At the rear of a 230 V stator, insulation must keep needle-wound 0.45 mm wire off twelve teeth, each 4 mm wide from 16.2 to 24 mm radius, and hold twelve terminal pins, 0.8 mm thick and 7.5 mm long, 24.95 mm out along each tooth and 2.8 mm beside its middle on alternate sides, with their tips 11.5 mm from the iron. It plugs into radial slots in the iron, 1.5 mm wide at 25.5 mm radius, at 45, 165, 195 and 315 degrees, and carries a 1.6 mm circuit board, the connection ring, 8.8 mm from the iron, with rim notches 3.2 mm wide at 0, 60, 120, 240 and 300 degrees. A cover lies 2.2 mm behind the board, and 0.2 mm insulating tape round board and rim parts the pins from the housing. Slot liners stand 2.5 mm out of the iron, the housing's bore is 53.4 mm, and 8,000 are needed a year.

Twelve loose bobbins would each need placing, so one ring caps all the teeth. I mould it in PA6-GF30 V0 round the twelve pins.

Over each tooth stands a barrel 3.5 mm high, 1 mm more than the liners, with its edges rounded to 1 mm for the wire. It is cored to a 1.1 mm wall. A 5.8 mm cheek holds the coil at the bore, and a 7 mm rim outside. The pins sit 3 mm deep in the rim, and beside each a 1 mm slot leads the wire down to the barrel.

Four pegs of 1.56 mm press into the 1.5 mm slots; their uneven angles allow one position only. Five posts rise 1.8 mm above the rim and carry the board. Their tabs stand 1.1 mm higher than the pins, so the board is aligned before the pins reach their holes.

The rim is 52.3 mm across, 0.55 mm clear of the housing. A flat at the gate makes that 0.85 mm. The tape takes 0.2 mm of either, which leaves 0.35 mm all round and 0.65 mm for the gate's vestige.

CAD program (CadQuery, mm):

```python
"""Terminal insulator. The rear ring. Behind each tooth a terminal pin is moulded into its rim, and a slot leads the wire from there down to the barrel."""

from math import cos, radians, sin, sqrt, tan
import cadquery as cq

CORE_DRAFT = 3
LEAD_IN, BREAK = 0.5, 0.3
SLOTS = 12
STATOR_BORE = 30
TOOTH_W = 4
TOOTH_FROM = 16.2
TOOTH_TO = 24
SLOT_MOUTH = 2.1
TIP_R = 15.9
HALF_SLOT = 180 / SLOTS
TOOTH_ANGLES = [HALF_SLOT * (2 * k + 1) for k in range(SLOTS)]
CUFF = 2.5
BARREL_R = 1
BARREL_H = CUFF + BARREL_R
RIM_H, RIM_T, CHEEK_H, CHEEK_W, BARREL_WALL, INSULATOR_PLAY = 7, 1.2, 5.8, 5.8, 1.1, 0.02
PEG_ANGLES, PEG_R, PEG_D, PEG_L = (45, 165, 195, 315), 25.5, 1.56, 3  # uneven, so that the insulators fit one way only
COIL_SENSES = (-1, 1) * (SLOTS // 2)
TERMINAL_X, TERMINAL_Y = 24.95, 2.8  # along the tooth, and beside it
TERMINAL_D, TERMINAL_L, TERMINAL_SUNK, TERMINAL_NECK_D, TERMINAL_NECK_L = 0.8, 7.5, 3, 0.6, 1
WIRE_SLOT_Y = 1
WIRE_SLOT_W = 1
POST_ANGLES, POST_R, POST_W, POST_T, POST_H, TAB_W, TAB_PLAY = (0, 60, 120, 240, 300), 25.45, 5, 1, 1.8, 3, 0.1  # none at 180, so that the connection ring fits one way only
BOARD_D = 52.3
BOARD_T = 1.6
GATE_FLAT = 0.3  # on the terminal insulator's rim: it leaves 0.85 of room inside the housing for the gate's vestige and the tape
RING_COVER_GAP = 2.2
MOULD_DRAFT = 1


def polar(r, angle):
    return r * cos(radians(angle)), r * sin(radians(angle))


def turned(corners):
    """A solid turned about z, from half its section through corners (r, z)."""
    return cq.Workplane("XZ").polyline(corners).close().revolve(360, (0, 0, 0), (0, 1, 0))


def lean(height, draft=CORE_DRAFT):
    return height * tan(radians(draft))


def tooth_cap():
    """What covers the end of the tooth that lies along x: a barrel for the wire, cored from its back, and a cheek of the tip's outline."""
    half, edge, back = TOOTH_W / 2 - INSULATOR_PLAY, CHEEK_W / 2, TOOTH_FROM - INSULATOR_PLAY
    c, s = polar(1, HALF_SLOT)
    tip_x, tip_y = TIP_R * c + SLOT_MOUTH / 2 * s, TIP_R * s - SLOT_MOUTH / 2 * c
    wing = back + (tip_x - TOOTH_FROM) * (edge - half) / (tip_y - TOOTH_W / 2)
    bore = STATOR_BORE / 2
    front = sqrt(bore**2 - edge**2)
    cheek = (
        cq.Workplane("XY")
        .moveTo(front, -edge)
        .lineTo(wing, -edge)
        .lineTo(back, -half)
        .lineTo(back, half)
        .lineTo(wing, edge)
        .lineTo(front, edge)
        .threePointArc((bore, 0), (front, -edge))
        .close()
        .extrude(CHEEK_H, taper=MOULD_DRAFT / 2)
    )
    barrel = (
        cq.Workplane("XY", origin=(TIP_R, 0, 0))
        .box(TOOTH_TO + RIM_T / 2 - TIP_R, 2 * half, BARREL_H, centered=(False, True, False))
        .edges("|X and >Z")
        .fillet(BARREL_R)
    )
    core = (
        cq.Workplane("XY", origin=((TOOTH_FROM + TOOTH_TO) / 2, 0, 0))
        .slot2D(TOOTH_TO - TOOTH_FROM, 2 * (half - BARREL_WALL))
        .extrude(BARREL_H - BARREL_WALL, taper=MOULD_DRAFT)
    )
    return cheek.union(barrel).cut(core)


def insulator_ring(outside):
    """One ring caps all twelve teeth, and four pegs plug it into the stack before winding."""
    inside = (
        cq.Workplane("XY")
        .polygon(SLOTS, 2 * (TOOTH_TO + INSULATOR_PLAY) / cos(radians(HALF_SLOT)))
        .extrude(RIM_H, taper=-MOULD_DRAFT / 2)
    )
    ring = outside.extrude(RIM_H, taper=MOULD_DRAFT / 2).cut(inside)
    cap = tooth_cap()
    for angle in TOOTH_ANGLES:
        ring = ring.union(cap.rotate((0, 0, 0), (0, 0, 1), angle))
    peg = turned([(0, -PEG_L), (PEG_D / 2 - BREAK, -PEG_L), (PEG_D / 2, LEAD_IN - PEG_L), (PEG_D / 2, 0), (PEG_D / 2 - lean(CUFF), CUFF), (0, CUFF)])
    for angle in PEG_ANGLES:
        ring = ring.union(peg.translate((*polar(PEG_R, angle), 0)))
    return ring


def beside_teeth(x, y):
    """A place at each tooth, on the side away from the other tooth of its pair."""
    return [
        cq.Location((0, 0, 0), (0, 0, 1), angle) * cq.Location((x, -sense * y, 0))
        for angle, sense in zip(TOOTH_ANGLES, COIL_SENSES)
    ]


def terminals():
    return [at.toTuple()[0][:2] for at in beside_teeth(TERMINAL_X, TERMINAL_Y)]


def ring_post():
    """The connection ring rests on its shoulder; its tab finds the ring's notch 1.1 before the pins reach their holes, and ends under the ring's cover."""
    shoulder = (
        cq.Workplane("XY")
        .placeSketch(cq.Sketch().rect(POST_T, POST_W).vertices().fillet(BREAK))
        .extrude(POST_H, taper=MOULD_DRAFT / 2)
    )
    tab = (
        cq.Workplane("XY", origin=(0, 0, POST_H))
        .slot2D(TAB_W, POST_T - TAB_PLAY, 90)
        .extrude(BOARD_T + RING_COVER_GAP, taper=MOULD_DRAFT / 2)
    )
    return shoulder.union(tab).faces(">Z").edges().chamfer(BREAK)


def make_terminal_pin():
    """A neck anchors its foot in the insulator, and its point finds the connection ring's hole."""
    r, neck, a, b = TERMINAL_D / 2, TERMINAL_NECK_D / 2, (TERMINAL_SUNK - TERMINAL_NECK_L) / 2, (TERMINAL_SUNK + TERMINAL_NECK_L) / 2
    return turned([(0, 0), (r, 0), (r, a), (neck, a), (neck, b), (r, b), (r, TERMINAL_L - BREAK), (r - BREAK, TERMINAL_L), (0, TERMINAL_L)])


def terminal_inserts():
    """The twelve pins as they stand in the insulator's mould."""
    pin = make_terminal_pin()
    return [pin.translate((x, y, RIM_H - TERMINAL_SUNK)) for x, y in terminals()]


flat_x = GATE_FLAT - BOARD_D / 2
flat_y = sqrt((BOARD_D / 2) ** 2 - flat_x**2)
outside = (
    cq.Workplane("XY")
    .moveTo(flat_x, -flat_y)
    .threePointArc((BOARD_D / 2, 0), (flat_x, flat_y))
    .close()
)
ring = insulator_ring(outside)

wire_slot = (
    cq.Workplane("XY", origin=(0, 0, BARREL_H + BREAK))
    .rect(3 * RIM_T, WIRE_SLOT_W)
    .extrude(RIM_H, taper=-MOULD_DRAFT)
)
for at in beside_teeth(TERMINAL_X, WIRE_SLOT_Y):
    ring = ring.cut(cq.Workplane(obj=wire_slot.val().moved(at)))
for pin in terminal_inserts():
    ring = ring.cut(pin)

post = ring_post()
for angle in POST_ANGLES:
    ring = ring.union(post.translate((POST_R, 0, RIM_H)).rotate((0, 0, 0), (0, 0, 1), angle))

result = ring
```
